Design the motor pinion for the swing axis of a heavy robot arm. Lengths are measured from the motor's flange, along its shaft.

- Shaft: 35 mm, from a 40 mm shoulder at 12 mm to its end at 55 mm. Key 10 mm wide, standing 3 mm above the shaft.
- A 44 mm washer and an M8 screw in the shaft's end hold the pinion.
- Mating gear: module 2.5, 112 teeth, 20 degree pressure angle, face from 39 to 58 mm, centres 170 mm apart.
- The pinion goes in with the motor, through a 106 mm opening.
- Torque 28 N m rated and 71 N m peak, both ways, at up to 3,460 rpm, in grease.
- Flanks will not be ground after hardening; allow 0.25 mm of backlash in the pair.
- 1,000 a year.

The centres fix the count: 2 × 170 / 2.5 − 112 = 24 teeth. At peak the tooth force is 71 / 0.030 = 2,370 N. Over a 19 mm face this is about 135 MPa at the root with a form factor of 2.7, which is modest for case-hardened 16MnCr5.

The blank is turned, broached, hobbed and hardened; then the bore is ground, so the pinion runs true on its shaft. Each tooth is thinned by 0.125 mm; with the same on the mate this gives the backlash.

The teeth run from 38 to 58 mm and so cover the mate's whole face. A 50 mm hub reaches back to the shaft's shoulder, which sets the pinion's position and supports it along the shaft. The far end stands 3 mm past the shaft, so the washer clamps the pinion and not the shaft. At the keyway's corners 3.6 mm of hub remains, and 5.5 mm under the tooth roots.

The part in CadQuery (millimetres):

```python
"""Swing pinion."""

import math
import cadquery as cq

MODULE, TEETH, START, END = 2.5, 24, 38, 58
THINNED = 0.05  # each tooth is thinned by this share of its module
LEAD = 0.5
KEY = (10, 3)  # width, height over the shaft: DIN 6885
KEY_PLAY = 0.3
SHAFT = 35
SHAFT_SHOULDER = 12


def half_tooth(module, count, radius, thinner):
    """Half the angle that a 20 degree involute tooth takes up at that radius."""
    base, involute = module * count / 2 * math.cos(math.radians(20)), lambda a: math.tan(a) - a
    return (math.pi / 2 - thinner) / count + involute(math.radians(20)) - involute(math.acos(min(base / radius, 1)))


def tooth_outline():
    """The outline of a spur gear's teeth, with a tooth on +x."""
    pitch = MODULE * TEETH / 2
    root, tip = pitch - 1.25 * MODULE, pitch + MODULE
    low = pitch * math.cos(math.radians(20))
    middle = 0.55 * low + 0.45 * tip

    def on(k, flank, r):
        a = 2 * math.pi * k / TEETH + flank * half_tooth(MODULE, TEETH, r, THINNED)
        return (r * math.cos(a), r * math.sin(a))

    outline = cq.Workplane("XY", origin=(0, 0, START)).moveTo(*on(0, -1, root))
    for k in range(TEETH):
        if k:
            outline = outline.lineTo(*on(k, -1, root))
        outline = (
            outline.lineTo(*on(k, -1, low))
            .threePointArc(on(k, -1, middle), on(k, -1, tip))
            .lineTo(*on(k, 1, tip))
            .threePointArc(on(k, 1, middle), on(k, 1, low))
            .lineTo(*on(k, 1, root))
        )
    return outline.close()


bore = SHAFT / 2
hub = (SHAFT + 15) / 2
under = MODULE * (TEETH + 2) / 2 - 2.5 * MODULE

# The turned body: its hub covers the whole shaft, and stops on the shoulder
body = (
    cq.Workplane("XZ")
    .polyline([
        (hub - LEAD, SHAFT_SHOULDER),
        (hub, SHAFT_SHOULDER + LEAD),
        (hub, START),
        (under, START),
        (under, END),
        (bore + LEAD, END),
        (bore, END - LEAD),
        (bore, SHAFT_SHOULDER + LEAD),
        (bore + LEAD, SHAFT_SHOULDER),
    ])
    .close()
    .revolve(360, (0, 0), (0, 1))
)

# The rim of teeth round it
rim = tooth_outline().moveTo(0, 0).circle(under - 0.4).extrude(END - START)

# The keyway
width, height = KEY
keyway = (
    cq.Workplane("XY", origin=(SHAFT / 4, 0, SHAFT_SHOULDER))
    .box(bore + height + KEY_PLAY - SHAFT / 4, width, END - SHAFT_SHOULDER, centered=(False, True, False))
)

result = body.union(rim).cut(keyway)
```
